- Mounting face of a prosthetic foot, between the leg's adapter and the foot's aluminium keel.
- Datum: the adapter's face, level, and the axis of the M8 screw that comes up from below.
- The adapter needs a flat face on a 28 mm round, its edge broken by 0.5 mm at most, four 4 mm locating holes at least 2 mm deep on an 18 mm circle (90, 150, 270 and 330 degrees from the heel toward the inner side), and a 90 degree vee along the foot.
- The keel's top lies 3.5 mm below the datum, and is level to 12.5 mm ahead of the axis, where it begins to droop toward the toes. Its socket is 17.5 mm round with flats 13.05 mm apart, which run along the foot, and is 5 mm deep.
- A 9.85 mm sleeve comes up through the keel, ends level with its top, and is to be bonded into this part.
- Clamp force 12.5 kN; tipping moment up to 160 Nm, from 1,610 N that pushes up under the toes, parallel to the screw and 99.5 mm ahead of it. The foot may turn half a degree at most.
- Sweat. 2,000 a year.

Tipping decides the bearing face. A flange of the full 28 mm bears at a 14 mm radius, but toward the toes, the way the load tips it, only out to 12.5 mm, where the keel begins to droop. There the clamp's 12.5 kN alone resists 156 Nm, less than the 160 Nm that comes. The 1.6 kN under the toes presses the faces together as well, and 14.1 kN at 12.5 mm resists 176 Nm, which is enough, with 10% to spare. The flange must therefore carry the clamp force alone, so the hub below it is 4.5 mm long and stays 0.5 mm off the socket's floor.

The hub is 16 mm round with flats 13 mm apart. The 0.05 mm of play lets it turn about 0.3 degrees. Its 10 mm bore leaves 0.075 mm all round the sleeve for adhesive and runs 0.5 mm past the sleeve's end. Above it, an 8.4 mm hole clears the screw.

The locating holes are 2.5 mm deep, so they stay blind in the 3.5 mm flange, and the vee is 1.3 mm deep. Aluminium 7075-T6 keeps the clamp rigid and light. The part is round but for its flats, holes and vee, so it is turned from bar, then milled and anodised.

The part in build123d (millimetres):

```python
"""Boss. The screw's axis is x = y = 0, the heel is at +x and the inner side at +y. The adapter's face, the datum, is at z = BOSS_TOP = 46, since z = 0 is the foot's sole."""

import math
from build123d import *

HEEL_HEIGHT = 6
BUILD_HEIGHT = 40
BOSS_TOP = HEEL_HEIGHT + BUILD_HEIGHT
BOSS_T = 3.5
KEEL_TOP = BOSS_TOP - BOSS_T
BOSS_D = 28
BOLT_BORE = 8.4  # ISO 273 fine clearance for M8
PIN_HOLE_D, PIN_HOLE_DEPTH, PIN_CIRCLE = 4, 2.5, 18
PIN_ANGLES = (90, 150, 270, 330)
PIN_HOLES = [(PIN_CIRCLE / 2 * math.cos(math.radians(a)), PIN_CIRCLE / 2 * math.sin(math.radians(a))) for a in PIN_ANGLES]
GROOVE_DEPTH = 1.3  # a 90 degree vee along the foot, which the adapter is lined up by
HUB_D, HUB_FLATS, HUB_LENGTH = 16, 13, 4.5  # its flats clock the boss in the keel
HUB_BORE, HUB_BORE_DEPTH = 10, HUB_LENGTH + 0.5
HUB_END = KEEL_TOP - HUB_LENGTH
LEAD_IN = 0.5
EDGE_BREAK = 0.3

with BuildPart() as boss:
    with BuildSketch(Plane.XZ):
        Polygon(
            (BOLT_BORE / 2, BOSS_TOP), (BOLT_BORE / 2, HUB_END + HUB_BORE_DEPTH), (HUB_BORE / 2, HUB_END + HUB_BORE_DEPTH),
            (HUB_BORE / 2, HUB_END + EDGE_BREAK), (HUB_BORE / 2 + EDGE_BREAK, HUB_END),
            (HUB_D / 2 - LEAD_IN, HUB_END), (HUB_D / 2, HUB_END + LEAD_IN), (HUB_D / 2, KEEL_TOP),
            (BOSS_D / 2, KEEL_TOP), (BOSS_D / 2, BOSS_TOP - EDGE_BREAK), (BOSS_D / 2 - EDGE_BREAK, BOSS_TOP), align=None)
    revolve(axis=Axis.Z)
    with GridLocations(0, HUB_FLATS + HUB_D, 1, 2), Locations((0, 0, KEEL_TOP)):
        Box(HUB_D, HUB_D, HUB_LENGTH, align=(Align.CENTER, Align.CENTER, Align.MAX), mode=Mode.SUBTRACT)
    with Locations(*[(x, y, BOSS_TOP) for x, y in PIN_HOLES]):
        Hole(PIN_HOLE_D / 2, PIN_HOLE_DEPTH)
    with BuildSketch(Plane.YZ):
        with Locations((0, BOSS_TOP)):
            RegularPolygon(GROOVE_DEPTH, 4)
    extrude(amount=BOSS_D, both=True, mode=Mode.SUBTRACT)

result = boss.part
```
